In a drill motor the fan must draw its air through the windings, not from the space around itself. Design the partition that makes it do so. Heights are from the fan's top, on the motor's axis.

The fan is 75 mm across. Its blades are open on top and reach from a 42 mm hub out to 74 mm. The armature above it is 46 mm across, and the housing is lowered over it with field and partition already inside. The field's flat underside is at 23, with its winding hanging down to 12 between y ±20. Two 4.2 mm screws with 8 mm heads hold the field from below, at y ±32.5.

The housing inside is a square 82.8 mm wide with sides bulged to a 110 mm radius. Eight ribs, 1.9 mm thick, reach in to a radius of 39 mm, at 22.5° and every 45° on. Four 8.7 mm posts stand at ±36, ±36. The air is hot, and the part is near live wires. Yearly quantity 3,000.

Hot air and live wires nearby point to flame-retardant glass-filled nylon, and the posts and collar to a moulding.

The partition is a 2 mm plate, 82 mm wide, which leaves 0.4 mm to the housing. Slots 3 mm wide clear the ribs, and 10 mm round notches the posts, so little air slips past. Its underside is 2 mm above the fan.

The air passes a 50 mm hole over the blades' inner ends, and the plate covers the rest of them. The hole also lets the 46 mm armature through, with about 1.8 mm to spare all round. A collar round it, 4 mm high, stiffens the rim and ends 4 mm below the winding.

Two hollow posts, 21 mm high, reach up to the field. The screw heads go up inside them and clamp a 2.5 mm floor at the top against the field. The same two screws thus hold field and baffle, and the heads stay out of the fan's way. The post walls are about 1.75 mm, close to the plate's 2 mm, so they cool evenly.

CAD program (CadQuery, mm):

```python
"""Baffle. Shuts the housing off above the fan, so that it draws through the motor; the field's screws hold it

z = 0 is the plate's underside, 2 mm above the fan's top. FIELD_Z and BAFFLE_Z are heights above the machine's base.
"""

from math import radians, sqrt, tan
import cadquery as cq

WALL = 2.5
SIDE_R = 110
TIE = 36
FIELD_D = 76
FIELD_Z = 326
FIELD_SCREW_Y = 32.5
BAFFLE_Z = 305
RIB_ANGLE = 22.5
BAFFLE_HALF = 41
BAFFLE_H, FIELD_SCREWS = FIELD_Z - BAFFLE_Z, [(0, -FIELD_SCREW_Y), (0, FIELD_SCREW_Y)]


def turned(outline):
    """A solid of revolution about Z from (diameter, z) points."""
    points = [(d / 2, z) for d, z in outline]
    return cq.Workplane("XZ").polyline(points).close().revolve(360, (0, 0, 0), (0, 1, 0))


def shaft(outline):
    return turned([(0, outline[0][1]), *outline, (0, outline[-1][1])])


def cone(d, z0, z1, angle):
    """A pin or boss that is d across at z0 and narrows toward z1."""
    return shaft([(d, z0), (d - 2 * abs(z1 - z0) * tan(radians(angle)), z1)])


def pillow(half, height, corner=5):
    """The motor's section: a square with bulging sides."""
    offset = SIDE_R - half
    c = (sqrt(2 * SIDE_R**2 - offset**2) - offset) / 2  # where two sides meet
    return (
        cq.Workplane("XY")
        .moveTo(c, -c)
        .threePointArc((half, 0), (c, c))
        .threePointArc((0, half), (-c, c))
        .threePointArc((-half, 0), (-c, -c))
        .threePointArc((0, -half), (c, -c))
        .close()
        .extrude(height)
        .edges("|Z")
        .fillet(corner)
    )


ribs = (
    cq.Workplane("XY")
    .polarArray(FIELD_D / 2 + 0.7 + 12 / 2, RIB_ANGLE, 360, 8)
    .rect(12, 3)
    .extrude(2)
)
ties = cq.Workplane("XY").rarray(2 * TIE, 2 * TIE, 2, 2).circle(5).extrude(2)

part = pillow(BAFFLE_HALF, 2).cut(ribs).cut(ties)
part = part.union(cone(54.4, 2, 6, 3))

boss = cone(12.4, 0, BAFFLE_H, 0.6)
for x, y in FIELD_SCREWS:
    part = part.union(boss.translate((x, y, 0)))

part = part.cut(cone(50, 0, 6, 2))
post = shaft([(8.9, 0), (8.5, BAFFLE_H - WALL), (4.6, BAFFLE_H - WALL), (4.6, BAFFLE_H)])
for x, y in FIELD_SCREWS:
    part = part.cut(post.translate((x, y, 0)))

result = part
```
